- Stiffens the rear half of a stub fin on a flying car prototype's left flank, and props it against the body.
- Datum: on the fin's leading edge, 4 outboard of its front root corner; x along the root chord, y outward, z down from the sheet's mid-plane.
- The fin is 2 mm ABS sheet with a 525 root chord. Its tip edge runs from x 10, y 255 to x 460, y 240. At x 450 a tenon, 50 wide, passes through the body's skin and is bonded behind it; it ties this half of the sheet to the body.
- This piece covers the chord from x 262.5 to the trailing edge, under the sheet.
- It butts against a front piece that is 37.5 deep at the body there, and that ends 212 out along the fin.
- Inboard lies the body's curved skin, 2.5 mm ABS.
- Load: downwash of 30 m/s from above, about 550 Pa, or 33 N on this half.
- Seen from outside; indoors.
- One a year.

Bare sheet will not do. A strip 260 mm wide and 2 mm thick has a second moment of only 173 mm⁴, and 33 N spread over 250 mm would bend it by more than 100 mm. The load comes from above, so the wedge lies below and passes it to the body in compression.

It starts 37.5 mm deep to match the front piece and falls to 20 mm at the trailing edge. Outward it thins to 1.6 mm, 85% of the way to the tip.

The root has to fit a curved skin, so I print the piece in PA12 powder. Inside are four bays between 3 mm ribs, over a 1.6 mm underside. They open towards the fin, where loose powder can be emptied out, and the sheet closes them when it is bonded on. The bays stop 30 mm short of the outer end, which stays solid.

The model, in build123d:

```python
"""Left rear wedge."""

import math
from bisect import bisect
from functools import cache
from itertools import accumulate
from build123d import *

ROTOR_X, ROTOR_Y = 1050, 1130
RING_Z, RING_H = 1385, 136
SHOULDER_WALL = 1.2
RING_BOTTOM = RING_Z - RING_H / 2
BOND = 0.16  # glue line
SKIN = 2.5
KEEL_LINE, WAIST = 245, RING_BOTTOM - SHOULDER_WALL - 2 * BOND
STATIONS = (-2100, -1750, -1400, -1000, -550, -100, 300, 700, 1100, 1800)
LEVELS = (300, 500, 750, 980, 1150, 1320)
HALF_BREADTHS = (  # one row a station, one column a level
    (175, 225, 315, 380, 425, 470),
    (175, 255, 326, 378, 438, 515),
    (230, 282, 330, 396, 485, 570),
    (285, 310, 342, 440, 560, 715),
    (298, 338, 374, 440, 600, 860),
    (285, 322, 355, 430, 578, 815),
    (270, 308, 342, 416, 570, 797),
    (247, 277, 304, 362, 518, 713),
    (212, 231, 257, 298, 401, 500),
    (175, 172, 172, 185, 255, 361))
PROFILE_LEVELS = (300, 380, 460, 560, 700, 850, 1050, 1200, 1320)
NOSE_PROFILE = (-2110, -2126, -2132, -2116, -2055, -1964, -1822, -1668, -1490)
TAIL_PROFILE = (1060, 1119, 1169, 1232, 1348, 1485, 1666, 1789, 1883)
NOSE_ROUND, TAIL_ROUND, BILGE_ROUND = (360, 2.25), (420, 2.1), (150, 2.55)  # length, fullness
CENTRE_DRAFT = 55  # the halves meet at a slight ridge
CHIN_RISE, CHIN_FROM, STERN_RISE, STERN_TO = 136, -1440, 203, 950
POD_X, POD_Y, POD_Z, POD_SLOPE = 655, 410, 425, -0.12
POD_AHEAD, POD_AFT, POD_UP, POD_DOWN, POD_BLEND = 780, 680, 570, 470, 260
SCOOP_TOP, SCOOP_TAPER, SCOOP_BLEND = 648, 0.1, 26
FACET = ((-1765, 915), (-2000, 680), (-1995, 560), (-1790, 585))  # lamp recess beside the nose
FACET_DEPTH, FACET_EDGE = 26, 26
SEAMS = (-1330, -700, 270, 940)  # each side is formed in six panels
JOGGLE = SKIN + BOND
UNDER_LAP, OVER_LAP = (-32, -22, -14, -5, 0, 8, 18, 30, 50), (-36, -18, -5, 0, 8, 18, 30, 50)  # the two panels' stations, from the seam
PANELS = {  # from and to along y (None: the nose or the tail), lowest and highest level
    "nose": (None, SEAMS[0], KEEL_LINE, WAIST), "pillar": (*SEAMS[:2], KEEL_LINE, WAIST), "sill": (*SEAMS[1:3], KEEL_LINE, 980),
    "cant": (*SEAMS[1:3], 880, WAIST), "quarter": (*SEAMS[2:], KEEL_LINE, WAIST), "tail": (SEAMS[3], None, KEEL_LINE, WAIST)}
FIN_ROOT, FIN_RAKE, FIN_DROOP, FIN_SHEET = (365, 590, 945), 18, 15, 2
FIN_CHORD = 525
FIN_TIP = ((10, 255), (460, 240))
WEDGE_DEPTH, WEDGE_REACH = (55, 20), 0.85  # at the leading and the trailing edge; its share of the span
WEDGE_WALL, WEDGE_RIB, WEDGE_BAYS = 1.6, 3, 4
AFT = (0, 1, 0)
LEFT = (1, 0, 0)


def lines(*points):
    return [Edge.make_line(a, b) for a, b in zip(points, points[1:])]


def faired(knots, values, t):
    """The value at t on a fair curve through a row of offsets."""
    i = min(max(bisect(knots, t) - 1, 0), len(knots) - 2)
    slope = lambda k: (values[b := min(k + 1, len(knots) - 1)] - values[a := max(k - 1, 0)]) / (knots[b] - knots[a])
    step = knots[i + 1] - knots[i]
    s = (t - knots[i]) / step
    return (1 + 2 * s) * (1 - s) ** 2 * values[i] + s * s * (3 - 2 * s) * values[i + 1] + step * s * (1 - s) * ((1 - s) * slope(i) - s * slope(i + 1))


def blend(a, b, width):
    """The smaller of two sizes, with a fillet where they cross."""
    return min(a, b) - width * max(1 - abs(a - b) / width, 0) ** 3 / 6


def rounding(inset, length, fullness):
    return (1 - (1 - min(max(inset / length, 0), 1)) ** fullness) ** (1 / fullness)


def insets(corners, u, v):
    """How far a point lies inside each edge of a convex outline."""
    return [((b[0] - a[0]) * (v - a[1]) - (b[1] - a[1]) * (u - a[0])) / math.dist(a, b) for a, b in zip(corners, corners[1:] + corners[:1])]


@cache
def waterline(level):
    return faired(PROFILE_LEVELS, NOSE_PROFILE, level), faired(PROFILE_LEVELS, TAIL_PROFILE, level), [faired(LEVELS, row, level) for row in HALF_BREADTHS]


def side_point(y, level, scooped=True):
    """The left side's outer face: cabin, wheel pod, rounded ends and bilge, the scoops under the rings and the lamp recess."""
    nose, tail, breadths = waterline(level)
    along, up = y - POD_Y, level - POD_Z - POD_SLOPE * (y - POD_Y)
    pod = POD_X * (1 - abs(along / (POD_AFT if along > 0 else POD_AHEAD)) ** 2.3 - abs(up / (POD_UP if up > 0 else POD_DOWN)) ** 2.6)
    x = -blend(-faired(STATIONS, breadths, y), -pod, POD_BLEND)
    x = (x + CENTRE_DRAFT) * rounding(y - nose, *NOSE_ROUND) * rounding(tail - y, *TAIL_ROUND) * rounding(level - KEEL_LINE, *BILGE_ROUND) - CENTRE_DRAFT
    rise = CHIN_RISE * (min(y - CHIN_FROM, 0) / (STATIONS[0] - CHIN_FROM)) ** 2 + STERN_RISE * (max(y, 0) / STERN_TO) ** 2
    z = level + rise * (max(WAIST - level, 0) / (WAIST - KEEL_LINE)) ** 3
    if scooped:
        scoop = SCOOP_TOP - SCOOP_TAPER * (WAIST - z)
        x = blend(x, ROTOR_X - math.sqrt(max(scoop ** 2 - (abs(y) - ROTOR_Y) ** 2, 0)), SCOOP_BLEND)
    *steps, ramp = insets(FACET, y, z)
    if min(*steps, ramp) > 0:
        x -= FACET_DEPTH * min(ramp / 200, 1) * math.prod(math.sin(min(d / FACET_EDGE, 1) * math.pi / 2) ** 2 for d in steps)
    return x, y, z


def spaced(points, count):
    """Points at even steps along a traced line."""
    run = [0, *accumulate(map(math.dist, points, points[1:]))]
    spots = [(min(bisect(run, s := run[-1] * k / (count - 1)), len(run) - 1), s) for k in range(count)]
    return [Vector(*(a + (b - a) * (s - run[i - 1]) / (run[i] - run[i - 1]) for a, b in zip(points[i - 1], points[i]))) for i, s in spots]


def traced(level, start, end, scooped=True, steps=240):
    """A waterline between two stations; None stands for the nose or the tail."""
    if start is not None and end is not None:
        return [side_point(start + (end - start) * k / steps, level, scooped) for k in range(steps + 1)]
    tip, to = (waterline(level)[0], end) if start is None else (waterline(level)[1], start)
    return [side_point(tip + (to - tip) * (k / steps) ** 2, level, scooped) for k in range(steps + 1)]


def joggled(net, outward, share):
    """The same net, with each point set in by its share of the joggle."""
    return [[p + (q - p) * share(p) for p, q in zip(*rows)] for rows in zip(net, inward(net, JOGGLE, outward))]


def side_row(level, start, end):
    """One waterline of a panel, from its front seam or from the nose, or else from the tail; two panels share their stations at a seam."""
    front, back = ([Vector(side_point(seam + step, level)) for step in steps if seam] for seam, steps in ((start, OVER_LAP), (end, UNDER_LAP)))
    between = spaced(traced(level, start and front.pop().Y, end and back.pop(0).Y), 47 - len(front) - len(back))
    return [*front, *between, *back] if end else [*between, *front[::-1]]


@cache
def side_net(panel):
    """The control net of a side panel, with a margin for trimming."""
    start, end, low, high = PANELS[panel]
    levels = [KEEL_LINE + 4 + (WAIST + 6 - KEEL_LINE) * (s := k / 55) ** 2 / (s + 0.12) * 1.12 for k in range(56)]
    net = [side_row(level, start, end) for level in levels if low - 55 < level < high + 45]
    return joggled(net, LEFT, lambda p: p.Y > end + UNDER_LAP[2] + 1) if end else net


def inward(net, depth, outward):
    """The same net, set in by a wall."""
    rows, columns = len(net) - 1, len(net[0]) - 1
    normals = [[(net[min(i + 1, rows)][j] - net[max(i - 1, 0)][j]).cross(net[i][min(j + 1, columns)] - net[i][max(j - 1, 0)]).normalized()
                for j in range(columns + 1)] for i in range(rows + 1)]
    depth *= math.copysign(1, normals[rows // 2][columns // 2].dot(Vector(outward)))
    return [[p - n * depth for p, n in zip(*row)] for row in zip(net, normals)]


def strake(row, spans=4):
    """A fair curve along a row of the net, in short lengths."""
    end = lambda a, b, c: [(a + b * 4 + c) / 6, (b * 2 + c) / 3]
    lengths = [row[k:k + spans + 3] for k in range(0, len(row) - 3, spans)]
    return [Edge.make_bspline([*end(*p[:3]), *p[2:-2], *end(*p[:-4:-1])[::-1]], [0, 0, 0, *range(spans + 1), *[spans] * 3], 3) for p in lengths]


def sheet_on(net, outward, wall=SKIN):
    """A skin of even wall, lofted through one thin closed section for each row of its net."""
    rows = [(strake(a), strake(b)) for a, b in zip(net, inward(net, wall, outward))]
    sections = [Wire([*a, Edge.make_line(a[-1] @ 1, b[-1] @ 1), *b[::-1], Edge.make_line(b[0] @ 0, a[0] @ 0)]) for a, b in rows]
    caps = [Face.make_surface_from_curves(*pair) for k in (0, -1) for pair in zip(*rows[k])]
    return Solid(Shell([*Shell.make_loft(sections).faces(), *caps]))


@cache
def side_sheet(panel):
    return sheet_on(side_net(panel), LEFT)


def crossings(sheet, start, way):
    """How far from a point a line passes through the faces of a skin, the nearest first."""
    return sorted((point - Vector(start)).dot(Vector(way)) for point, _ in sheet.find_intersection_points(Axis(start, way)))


def stern_skin(start, way):
    """How far from a point inside the stern a line leaves the skin."""
    panels = ("quarter", "tail")[start.Y > SEAMS[3] + 60:1 + (start.Y > SEAMS[3] - 60)]
    return max(span for panel in panels for span in crossings(side_sheet(panel), start, way) if span < 250)


def fin_plane():
    """The middle of the left fin: x along its chord, y along its span."""
    chord = Vector(AFT).rotate(Axis.X, FIN_RAKE)
    span = Vector(LEFT).rotate(Axis((0, 0, 0), chord), FIN_DROOP)
    return Plane(FIN_ROOT, chord, chord.cross(span))


def wedge_section(share, hollow=False):
    """A section of the wedge under a fin, at a share of its chord: from the skin out toward the tip."""
    plane, base = fin_plane(), Vector(FIN_CHORD * share, 0)
    tip = Vector(*FIN_TIP[0]) * (1 - share) + Vector(*FIN_TIP[1]) * share
    out, top, depth = (tip - base).normalized(), FIN_SHEET / 2 + BOND, WEDGE_DEPTH[0] * (1 - share) + WEDGE_DEPTH[1] * share
    heading = plane.from_local_coords(out) - plane.origin
    skin = lambda z: stern_skin(plane.from_local_coords(base + Vector(0, 0, z)), heading) + BOND
    foot, reach = skin(top + depth), WEDGE_REACH * (tip - base).length
    under = lambda span: top + WEDGE_WALL + (depth - WEDGE_WALL) * (reach - span) / (reach - foot)
    inset, wall, high, end = (WEDGE_RIB, WEDGE_WALL, top - 1, reach - 30) if hollow else (0, 0, top, reach)
    low = under(foot + inset) - wall
    at = lambda span, z: base + out * span + Vector(0, 0, z)
    root = [at(skin(z) + inset, z) for z in (high + (low - high) * k / 4 for k in range(5))]
    return Wire([Edge.make_spline(root), *lines(root[-1], at(end, under(end) - wall), at(end, high), root[0])])


@cache
def fin_wedge(half, left=True):
    """It gives the fin its depth, and props it on the skin against the downwash. In two lengths."""
    if not left:
        return mirror(fin_wedge(half), Plane.XY)
    start, end = ((0.004, 0.4997), (0.5003, 0.996))[half]
    rib, loft = WEDGE_RIB / FIN_CHORD, lambda a, b, steps, hollow: Solid.make_loft([wedge_section(a + (b - a) * k / steps, hollow) for k in range(steps + 1)])
    bay = (end - start - rib) / WEDGE_BAYS
    with BuildPart() as part:
        add(loft(start, end, 8, False))
        for k in range(WEDGE_BAYS):
            add(loft(start + bay * k + rib, start + bay * (k + 1), 2, True), mode=Mode.SUBTRACT)
    return part.solid()


result = fin_wedge(1)
```
